Cover for the rails on which pallets roll onto a measuring table. It keeps fingers and sleeves off the belts.

Each rail is 25 mm wide and 1308 mm long. Measure from the top edge of its inner face. M4 threads lie in the rail's top, 12.5 mm outward, at ±204 and ±600 mm from mid-length. Pulleys and shaft ends stand out to 55 mm from the inner face on the left rail. The granite table lies 60 mm below the rail's top. The rail's front 260 mm overhang it; under them the drive's sheet apron ends 65 mm below the rail's top, and the inside of its sides lies 64.5 mm from the rail's inner face. In use the table floats on air springs and lifts the rails by 2 mm; the apron stays where it is. Loaded pallets pass 5 mm above the rail's top, over the screws.

One design has to serve the left and the right rail, which face each other. It sees clean air, hands and the odd knock. 120 a year.

The 5 mm under a passing pallet decides the thickness. Sheet of 1.5 mm and an M4 button head of 2.2 mm take 3.7 mm and leave 1.3 mm.

The guard is an angle of DC01 steel, laser-cut, then folded once along its length and once at each end. Its top leg lies on the rail and reaches 60 mm outward. The inside of the hanging leg is then at 58.5 mm, 3.4 mm beyond the pulleys. That leg ends 56 mm below the rail's top, so it stays 4 mm off the granite and can't rattle on it.

Without more, both ends would be open, 33.5 mm wide and 56 mm high, and fingers would reach the left rail's first pulley, which turns 37 mm inside. So each end of the hanging leg has a tab, folded inward and 31 mm wide. It leaves 4 mm beside the rail and 4 mm under the top leg, with the pulley 35 mm behind.

Under the overhang the leg ends 9 mm above the apron, and behind the apron's sides the gap is wider still, so fingers reach the belts from below. The guard can't hang lower there, because on the other rail that same end stands over the granite. The apron's designer is therefore asked to bring its front up 5 mm beside the rails. That leaves 4 mm under the guard's tab, and 6 mm when the table floats, with the pulley 35 mm behind. The apron's sides are to come up 15 mm, past the leg's lower edge, so that only the 4.5 mm between them and the leg stay open. They are also to run back over the machine's skirt and end 2 mm short of the granite; if they touched it, the floor's vibration would bypass the air springs. The belts must not run until the apron has these changes.

The holes and the tabs are symmetrical about mid-length, so the same piece turned end for end fits the other rail. Open cut edges are broken by 0.3 mm, because hands reach here, and the part is powder coated.

The part in build123d (millimetres):

```python
"""Bed guard. Cover strip of the right rail, y from its middle; turned round it serves the left.
x counts from midway between the rails and z from the floor: the top edge of the rail's inner face lies at x = 290, z = 640."""

import math
from collections import defaultdict
from build123d import *

UP, DOWN, RIGHT, LEFT, BACK, FRONT = (Vector(v) for v in ((0, 0, 1), (0, 0, -1), (1, 0, 0), (-1, 0, 0), (0, 1, 0), (0, -1, 0)))
CUT = Mode.SUBTRACT


def seat(point, out, x=None):
    """A frame on a face: z points out of the work, the way a screw's head does."""
    return Plane(point, x_dir=x, z_dir=out).location


def seats(out, points, x=None):
    return [seat(p, out, x) for p in points]


CLEAR = {3: 3.4, 4: 4.5, 5: 5.5, 6: 6.6, 8: 9, 10: 11, 12: 13.5}  # ISO 273, medium
SHEET = 1.5
EDGE_BREAK = 0.3  # on the open cut edges
TABLE_Z = (260, 580)
TABLE_TOP = TABLE_Z[1]
TRACK_X = (290, 315)
TRACK_MID = sum(TRACK_X) / 2
RAIL_TOP = 640
BED_Y = (-130, 1179, 1880)
GUARD_OUT = 350
GUARD_SLIT = 4  # all that stays open beside and above the tab at each end, so no finger reaches the pulleys
GUARD_BOLTS = (-600, -204, 204, 600)


def about(width, middle=0):
    return middle - width / 2, middle + width / 2


def disc(d, z0, z1, mode=Mode.ADD):
    with Locations((0, 0, (z0 + z1) / 2)):
        Cylinder(d / 2, abs(z1 - z0), mode=mode)


def bore(places, d, z0, z1, mode=CUT):
    with Locations(*places):
        disc(d, z0, z1, mode)


def clear(places, m, depth):
    bore(places, CLEAR[m], 1, -depth)


def corners(us, vs):
    return [(us[0], vs[0]), (us[1], vs[0]), (us[1], vs[1]), (us[0], vs[1])]


def at_x(x, points):
    return [Vector(x, y, z) for y, z in points]


def at_y(y, points):
    return [Vector(x, y, z) for x, z in points]


def at_z(z, points):
    return [Vector(x, y, z) for x, y in points]


def folded(t, inward, *panels):
    """Sheet metal from the sharp outlines of its panels. Where two share an edge they are bent, with one thickness as the
    inside radius. The metal lies on the side of the first panel that inward points to."""
    panels = [[Vector(p) for p in panel] for panel in panels]
    edges = lambda ps: list(zip(ps, ps[1:] + ps[:1]))
    normal = lambda ps: sum((a.cross(b) for a, b in edges(ps)), Vector()).normalized()
    if normal(panels[0]).dot(inward) < 0:
        panels[0].reverse()
    back, bends = defaultdict(float), []
    for j in range(1, len(panels)):
        on_line = lambda a, b, p: (p - a).cross((b - a).normalized()).length < 1e-4
        laps = lambda a, b, c, d: (c - a).dot(b - a) * (d - a).dot(b - a) < 0 or min((c - a).dot(b - a), (d - a).dot(b - a)) < (b - a).length ** 2 and (c + d - a * 2).dot(b - a) > 0
        shared = lambda: next((i, m, n, (b - a).dot(d - c)) for i in range(j) for m, (a, b) in enumerate(edges(panels[i]))
                              for n, (c, d) in enumerate(edges(panels[j])) if on_line(a, b, c) and on_line(a, b, d) and laps(a, b, c, d))
        if shared()[3] > 0:
            panels[j].reverse()
        i, m, n, _ = shared()
        a, b = edges(panels[i])[m]
        angle = -normal(panels[i]).get_signed_angle(normal(panels[j]), b - a)
        back[i, m] = back[j, n] = (2 * t if angle > 0 else t) * math.tan(math.radians(abs(angle)) / 2)
        bends.append((i, m, j, n, angle))
    flats = []
    for i, ps in enumerate(panels):
        lines = [(a + normal(ps).cross((b - a).normalized()) * back[i, m], (b - a).normalized()) for m, (a, b) in enumerate(edges(ps))]
        flats.append([p + u * ((q - p).cross(v).dot(normal(ps)) / u.cross(v).dot(normal(ps))) for (p, u), (q, v) in zip(lines[-1:] + lines, lines)])
        extrude(Face(Wire.make_polygon(flats[i])), amount=t, dir=normal(ps))
    for i, m, j, n, angle in bends:
        (a, b), up = edges(flats[i])[m], normal(panels[i])
        along = (b - a).normalized()
        ends = sorted((p - a).dot(along) for p in (a, b, *edges(flats[j])[n]))
        p, q = a + along * ends[1], a + along * ends[2]
        axis = Axis(p + up * (2 * t if angle > 0 else -t), along * -math.copysign(1, angle))
        revolve(Face(Wire.make_polygon([p, q, q + up * t, p + up * t])), axis, abs(angle))


def break_edges(sheet, size, shortest=25):
    """Chamfers a sheet's cut edges on both sides; size 0 leaves them as the laser cuts them."""
    if size:
        bend_lines = sheet.faces().filter_by(GeomType.PLANE, reverse=True).edges()
        chamfer([e for e in sheet.edges().filter_by(GeomType.LINE) if e.length > shortest and e not in bend_lines], size)


def guard_screws(ys, s):
    return seats(UP, [(s * TRACK_MID, y, RAIL_TOP + SHEET) for y in ys])


broken = EDGE_BREAK

with BuildPart() as guard:
    ys, top = about(BED_Y[1] - 1 - BED_Y[0]), RAIL_TOP + SHEET
    folded(SHEET, DOWN, at_z(top, corners((TRACK_X[0], GUARD_OUT), ys)), at_x(GUARD_OUT, corners(ys, (TABLE_TOP + 4, top))),
           *[at_y(y, corners((TRACK_X[1] + GUARD_SLIT, GUARD_OUT), (TABLE_TOP + 4, RAIL_TOP - GUARD_SLIT))) for y in ys])
    clear(guard_screws(GUARD_BOLTS, 1), 4, 2)
    break_edges(guard, broken, 35)  # the tabs' short top edges lie under the top leg

result = guard.part
```
